Hardened slideways, 370 x 60 mm, are screwed on to welded stands of the same outline. The stands are only as true as welding leaves them, yet each way must be set in height and slope until a cold die hangs level with its neighbour. There is a nominal gap of 3 mm for this, and you fill it.

Four M10 screws pass through at x = ±50 and ±150 mm, all at y = +16 mm from the way's middle, each drawn to about 45 kN. The sliding shoe runs on the other side, from y = -30 to +5 mm, with 1.5 kN on 40 mm of length. Grease and die coating get everywhere. Forty a year.

Loose packs under the screws would leave the running side hanging, since the shoe's load is centred at y = -12.5 mm and the screws stand at +16. The shim therefore covers the whole seat, 370 x 60 mm.

It starts as S235 sheet a little thicker than the gap, soft and easy to grind. The fitter grinds each one to the height and taper measured at its place; one solid piece can take a slope, which a stack of foils can't.

Four plain 11 mm holes match the screws. Open slots would let it slip in sideways but would take support from under the way. Under full preload the mean pressure is 4 x 45,000 / 21,800 = 8 MPa, but the screws stand near one edge and press hardest round their holes. Taken on a ring 28 mm across, which just reaches that edge, it is 45,000 / 521 = 86 MPa. That is still far under the sheet's yield point of 235 MPa, so mild steel doesn't creep or settle.

CAD program (CadQuery, mm):

```python
"""Way shim."""

import cadquery as cq

WAY = (370, 60, 30)
WAY_BOLT_PITCH = 100
WAY_BOLT_Y = 16
WAY_SHIM_T = 3
CLEAR = {3: 3.2, 4: 4.5, 5: 5.5, 6: 6.6, 8: 9, 10: 11, 12: 13.5, 16: 17.5, 20: 22, 24: 25}
WAY_BOLTS = [((k - 1.5) * WAY_BOLT_PITCH, WAY_BOLT_Y) for k in range(4)]


def make_way_shim():  # ground with the bottom die in place, until the cold side dies hang level with its face
    return (
        cq.Workplane("XY")
        .rect(*WAY[:2])
        .pushPoints(WAY_BOLTS)
        .circle(CLEAR[10] / 2)
        .extrude(WAY_SHIM_T)
    )


result = make_way_shim()
```
